At the foot of a speed-control fitting, this piece joins the fitting to a cylinder's M5 port and carries the fixed side of two valves; 100,000 are needed a year. Outward from the port face come a 0.5 mm gasket of 7.8 mm diameter; the fitting's stem, from 1.8 mm, with a 5.5 mm bore that must pass on 1 N m of spanner torque and, round the bore's mouth, a recess 7.1 mm across and 0.45 mm deep for a 5.6 x 0.6 mm O-ring; a lip ring with a 3.0 mm bore and 4.0 mm hub, 1.6 mm long, its back at 8.8 mm; and a 2.3 mm needle that shuts at 9.3 mm, its tip tapering from 1.99 to 1.85 mm over 1.4 mm. The port is threaded 5.2 mm deep. Air enters past the lip ring and leaves only past the needle, at up to 1.0 MPa, and a pull on the tube bends the piece with 1680 N mm.

Free-cutting brass, nickel plated, allows the fine grooves and an accurate orifice in one piece. The M5 nipple reaches 4 mm into the port, and a flange 7.9 mm across presses the gasket. The flange's other face squeezes the stem's O-ring from 0.6 to 0.45 mm, because a knurled press fit alone would leak.

A 5.53 mm plug, knurled and pressed into the stem, carries the spanner's torque. Beyond it a slim nose leaves an air space inside the 5.5 mm bore. A 1.2 mm cross hole links that space to the 2.2 mm bore from the port, so supply air bypasses the needle. The lip ring sits in a 3.2 mm groove between a bead and an end flange.

The 2 mm orifice is reamed, because 0.01 mm on its diameter changes the smallest openings noticeably. The needle's shoulder closes on its flat end.

Tightening puts about 114 MPa in the 4 mm thread relief, and the bending would add 1680 / 5.7 mm³ = 295, past yield. So the clamped flange must carry it: tipping takes 1680 / 3.9 = 430 N, against about 1000.

The model, in build123d:

```python
"""Valve seat. The M5 nipple of the fitting. Its knurled plug takes the spanner's torque from the stem; its nose carries the check ring and the needle's seat."""

from math import copysign, radians, tan
from build123d import *

EDGE = 0.3  # chamfer on mouths and ends
FINE_EDGE = 0.15  # the same on narrow lands and small pieces
PRESS = 0.03  # interference of the press fits
DRILL_POINT = 140
M5 = 5
WASHER_T = 0.5
BARREL_D = 8.4
HEX_Z = 1.8
STEM_NECK_D = 7.9
CROSS_D = 1.2
CHAMBER_D = 5.5
NIPPLE_Z, NIPPLE_RELIEF_D, NIPPLE_RELIEF_W = -4, 4, 1.2  # ISO 16030 stud end M5: 4 in the port, all that the body's wall allows
PLUG_TOP, SEAT_NECK_D, BEAD_Z, BEAD_D = 5.3, 3.8, 6.7, 4.2
SEAT_CROSS_Z = (PLUG_TOP + BEAD_Z) / 2
CHECK_ROOT_D, CHECK_Z, CHECK_TOP, CHECK_BACK_D, SEAT_TOP = 3.2, 7.1, 8.8, 4.6, 9.3
SEAT_BORE, SEAT_BORE_TOP, ORIFICE_D = 2.2, BEAD_Z, 2  # the orifice is reamed


def half_section(*points):
    """Half of a round piece's section, through (diameter, z) points; a third number rounds that corner."""
    with BuildSketch(Plane.XZ) as section:
        with BuildLine():
            Polyline(*[(d / 2, z) for d, z, *_ in points], close=True)
        make_face()
        for d, z, radius in (point for point in points if len(point) == 3):
            fillet(section.vertices().sort_by_distance((d / 2, z, 0))[0], radius)
    return section.sketch


def band(inner, outer, z0, z1):
    """Section of a plain step, bore or groove."""
    return half_section((inner, z0), (outer, z0), (outer, z1), (inner, z1))


def point_length(d):
    return d / 2 / tan(radians(DRILL_POINT / 2))


def drilled(d, z0, z1):
    """Section of a hole drilled from z0, at full size to z1, with the drill's point."""
    return half_section((0, z0), (d, z0), (d, z1), (0, z1 + copysign(point_length(d), z1 - z0)))


def rims(piece, *places):
    """The round edges about z at the given (diameter, z)."""
    arcs = piece.edges().filter_by(GeomType.CIRCLE)
    return [e for e in arcs for d, z in places if abs(2 * e.radius - d) < 1e-3 and (e.arc_center - Vector(0, 0, z)).length < 1e-3]


plug = CHAMBER_D + PRESS
with BuildPart() as seat:
    revolve(band(0, M5, NIPPLE_Z, WASHER_T), Axis.Z)
    revolve(band(0, STEM_NECK_D, WASHER_T, HEX_Z), Axis.Z)
    revolve(band(0, plug, HEX_Z, PLUG_TOP), Axis.Z)
    revolve(band(0, CHECK_BACK_D, PLUG_TOP, SEAT_TOP), Axis.Z)
    revolve(band(NIPPLE_RELIEF_D, M5, WASHER_T - NIPPLE_RELIEF_W, WASHER_T), Axis.Z, mode=Mode.SUBTRACT)
    for root, z0, z1 in ((SEAT_NECK_D, PLUG_TOP, BEAD_Z), (BEAD_D, BEAD_Z, CHECK_Z), (CHECK_ROOT_D, CHECK_Z, CHECK_TOP)):
        revolve(band(root, CHECK_BACK_D, z0, z1), Axis.Z, mode=Mode.SUBTRACT)
    revolve(drilled(SEAT_BORE, NIPPLE_Z, SEAT_BORE_TOP), Axis.Z, mode=Mode.SUBTRACT)
    revolve(band(0, ORIFICE_D, SEAT_BORE_TOP, SEAT_TOP), Axis.Z, mode=Mode.SUBTRACT)
    chamfer(rims(seat, (M5, NIPPLE_Z)), (M5 - NIPPLE_RELIEF_D) / 2)
    chamfer(rims(seat, (plug, PLUG_TOP)), EDGE)
    chamfer(rims(seat, (CHECK_BACK_D, SEAT_TOP)), FINE_EDGE)
    with Locations((0, 0, SEAT_CROSS_Z)):
        Cylinder(CROSS_D / 2, BARREL_D, rotation=(0, 90, 0), mode=Mode.SUBTRACT)

result = seat.part
```
